Body tube of a 2 kW brushless motor, 142 mm long between two end castings. Datum: front face and axis; x right, y up, z to the rear.
- Spigots 4 long enter it: 95.92 in front, 98.42 behind. The rear one has gaps, 16 wide at the cable opening and 24 wide at the earth lug. Each joint has an O-ring, 101 × 1.5.
- M5 screws reach up to 10 mm in: front (48.3, −29.2), rear (48.3, 29.2), each repeated every 90°.
- A steel stator, 98.09 × 100, enters from the rear and starts at z = 14. Its key, 3.85 wide, reaches radius 49.75 at +x. A pocket in its underside, 4 square and 2.5 deep, centred at z = 34, takes a 4 × 8 spring pin. Peak torque 19.5 N m; body up to 100 °C.
- Cable outlet on +x: M3 at z = 132.5, y = ±10.7; midway, a seal recess 17 square, 1.2 deep; opening 7.6 × 12 at z = 135.6.
- Earth screw M4 at the bottom, z = 137.
- Sheds at least 90 W to air and front casting.
- Stay inside 110 square, 9 mm clear of the axes of bolts at (±45.95, ±45.95).
- 3,000 a year.

Everything outside can share one section, so I extrude it in 6063 and machine the rest. The narrow grooves have their floors on a 109.5 mm tube. That keeps 5.75 mm of wall round the stator while the fins and grooves add about 200 mm to a 430 mm outline.

The 95 mm bore is opened to 96 in front, 98 at the stator and 98.5 behind. The stator slides through the wide end and stops on a 1 mm shoulder at z = 14. A broached keyway clocks it.

The 0.09 mm shrink fit is lost about 77 K above room temperature, near the working limit. With the bore at the top of H7 it is only 0.055 mm, and lost after about 47 K. A 4 mm hole from below at z = 34 therefore takes a pin, which carries 19.5 / 0.049 = 398 N.

O-ring grooves 1.15 deep squeeze the 1.5 mm cord by 0.35. The M5 and M3 holes lie outside the seals, so they are blind. I drill the M3 holes short and finish them flat with a 2.5 mm end mill: 6.1 deep, they leave 0.57 mm to the bore, where an ordinary drill's point would leave less than 0.1. The earth lug gets a flat in the bore. The pin and earth holes go right through the wall, so sealant must close both from below.

The part in CadQuery (millimetres):

```python
"""Housing. Its front face is at z = 0; the constants ending in _Z count from the motor's mounting face, FLANGE_T further forward."""

import cadquery as cq

FRAME = 110
FLANGE_T = 12
HOUSING_L = 142
SHIELD_Z = FLANGE_T + HOUSING_L
TIE_AT = (48.3, 29.2)  # M5 screws in a pinwheel; those in front take the mirrored places
TIE_D = 5
TIE_THREAD_L = 12.5
TIE_DRILL_L = 16
LEAD_IN = 0.5
BAND_W = 72.5
TUBE_D = 109.5
GROOVE_W, GROOVE_FIRST, GROOVE_PITCH, GROOVES = 2.2, 4.7, 4, 5
FLUTE_W, FLUTE_DEPTH, FLUTES_AT = 3.6, 1.3, (25.6, 31.3)
FLANK_W, FLANK_DEPTH, FLANK_FIRST, FLANK_PITCH, FLANK_GROOVES = 2.4, 0.5, 43.8, 3.6, 3
BAND_R, FIN_R = 1, 0.4
FRONT_REGISTER, STATOR_SEAT, REAR_REGISTER = 96, 98, 98.5  # H7
STATOR_KEYWAY_W, STATOR_KEYWAY_R = 4, 49.9  # clocks the stator as it drops in; it ends inside the O-rings
PIN_D = 4
PIN_Z = 46
EARTH_Z, EARTH_SEAT_R, EARTH_SEAT_W = 149, 49.5, 8.4  # M4 in a bare flat at the bottom of the bore
ORING_DEPTH = 1.15
ORING_GROOVE_D, ORING_GROOVE_W = 101.6, 2.1  # in the end faces; the ring is stretched onto the inner wall
OUTLET_SCREW_Y = 10.7
OUTLET_SCREW_Z = 144.5
OUTLET_THREAD_L, OUTLET_DRILL_L = 5.3, 6.1  # M3, blind because they lie outside the seal; end-milled flat, as a drill's point would all but reach the bore
LEAD_Z, LEAD_W, LEAD_H, LEAD_R = 147.6, 12, 7.6, 2.5  # opening in the housing
LEAD_SEAT_W, LEAD_SEAT_DEPTH, LEAD_SEAT_R = 17, 1.2, 2.5
STACK_Z = 26
STACK_L = 100


def pinwheel(point):
    x, y = point
    return [(x, y), (-y, x), (-x, -y), (y, -x)]


FRONT_TIES, REAR_TIES = pinwheel((TIE_AT[0], -TIE_AT[1])), pinwheel(TIE_AT)


def frame():
    """Four bands on a tube; the corners stay free for the mounting bolts."""
    bands = cq.Workplane("XY").rect(FRAME, BAND_W).extrude(HOUSING_L).edges("|Z").fillet(BAND_R)
    tube = cq.Workplane("XY").circle(TUBE_D / 2).extrude(HOUSING_L)
    return bands.union(bands.rotate((0, 0, 0), (0, 0, 1), 90)).union(tube)


def fin_gaps():
    """The gaps between the fins of the right-hand band."""
    grooves = [(FRAME / 2, side * (GROOVE_FIRST + k * GROOVE_PITCH)) for side in (1, -1) for k in range(GROOVES)]
    flutes = [(FRAME / 2, side * y) for side in (1, -1) for y in FLUTES_AT]
    flanks = [(FLANK_FIRST + k * FLANK_PITCH, side * BAND_W / 2) for side in (1, -1) for k in range(FLANK_GROOVES)]
    return (
        cq.Workplane("XY").pushPoints(grooves).rect(FRAME - BAND_W, GROOVE_W).extrude(HOUSING_L)
        .cut(cq.Workplane("XY").circle(TUBE_D / 2).extrude(HOUSING_L))
        .union(cq.Workplane("XY").pushPoints(flutes).rect(2 * FLUTE_DEPTH, FLUTE_W).extrude(HOUSING_L))
        .union(cq.Workplane("XY").pushPoints(flanks).rect(FLANK_W, 2 * FLANK_DEPTH).extrude(HOUSING_L))
        .edges("|Z").fillet(FIN_R)
    )


def housing_bore():
    """The stepped bore from front to rear, as (radius, z)."""
    front, seat, rear = FRONT_REGISTER / 2, STATOR_SEAT / 2, REAR_REGISTER / 2
    shoulder = STACK_Z - FLANGE_T
    mouth = shoulder + STACK_L + 1
    return [(front + LEAD_IN, 0), (front, LEAD_IN), (front, shoulder), (seat, shoulder),
            (seat, mouth), (rear, mouth + 2), (rear, HOUSING_L - LEAD_IN), (rear + LEAD_IN, HOUSING_L)]


def rounded(width, height, radius):
    return cq.Sketch().rect(width, height).vertices().fillet(radius)


EARTH_SEAT_L, EARTH_SEAT_CORNER = SHIELD_Z - EARTH_Z + EARTH_SEAT_W / 2, 2.5

side = cq.Plane((FRAME / 2, 0, OUTLET_SCREW_Z - FLANGE_T), (0, 0, 1), (1, 0, 0))
below = cq.Plane((0, -FRAME / 2, -FLANGE_T), (0, 0, 1), (0, -1, 0))

housing = frame()
gaps = fin_gaps()
for k in range(4):
    housing = housing.cut(gaps.rotate((0, 0, 0), (0, 0, 1), 90 * k))

housing = housing.cut(
    cq.Workplane("XZ").polyline([(0, 0), *housing_bore(), (0, HOUSING_L)]).close()
    .revolve(360, (0, 0, 0), (0, 1, 0))
)
housing = housing.cut(
    cq.Workplane("XY").box(STATOR_KEYWAY_R, STATOR_KEYWAY_W, HOUSING_L, centered=(False, True, False))
)

for z, way, places in ((0, 1, FRONT_TIES), (HOUSING_L, -1, REAR_TIES)):
    end = cq.Workplane("XY", origin=(0, 0, z))
    for depth, diameter in ((TIE_THREAD_L, TIE_D), (TIE_DRILL_L, 4.2)):
        housing = housing.cut(end.pushPoints(places).circle(diameter / 2).extrude(way * depth, combine=False))
    # O-ring groove
    housing = housing.cut(
        cq.Workplane("XY", origin=(0, 0, z))
        .circle(ORING_GROOVE_D / 2 + ORING_GROOVE_W).circle(ORING_GROOVE_D / 2)
        .extrude(way * ORING_DEPTH)
    )

# seat of the earth lug
housing = housing.cut(
    cq.Workplane("XY", origin=(0, 0, HOUSING_L))
    .center(0, EARTH_SEAT_CORNER - EARTH_SEAT_R)
    .slot2D(EARTH_SEAT_W + 2 * EARTH_SEAT_CORNER, 2 * EARTH_SEAT_CORNER)
    .extrude(-EARTH_SEAT_L)
)
housing = housing.cut(cq.Workplane(below).center(PIN_Z, 0).circle(PIN_D / 2).extrude(-10))
housing = housing.cut(cq.Workplane(below).center(EARTH_Z, 0).circle(2).extrude(-10))

# flat seat of the outlet seal
housing = housing.cut(
    cq.Workplane(side).placeSketch(rounded(LEAD_SEAT_W, LEAD_SEAT_W, LEAD_SEAT_R)).extrude(-LEAD_SEAT_DEPTH)
)
housing = housing.cut(
    cq.Workplane(side).center(LEAD_Z - OUTLET_SCREW_Z, 0)
    .placeSketch(rounded(LEAD_H, LEAD_W, LEAD_R)).extrude(-10)
)
for depth, diameter in ((OUTLET_THREAD_L, 3), (OUTLET_DRILL_L, 2.5)):
    housing = housing.cut(
        cq.Workplane(side).pushPoints([(0, -OUTLET_SCREW_Y), (0, OUTLET_SCREW_Y)])
        .circle(diameter / 2).extrude(-depth)
    )

result = housing
```
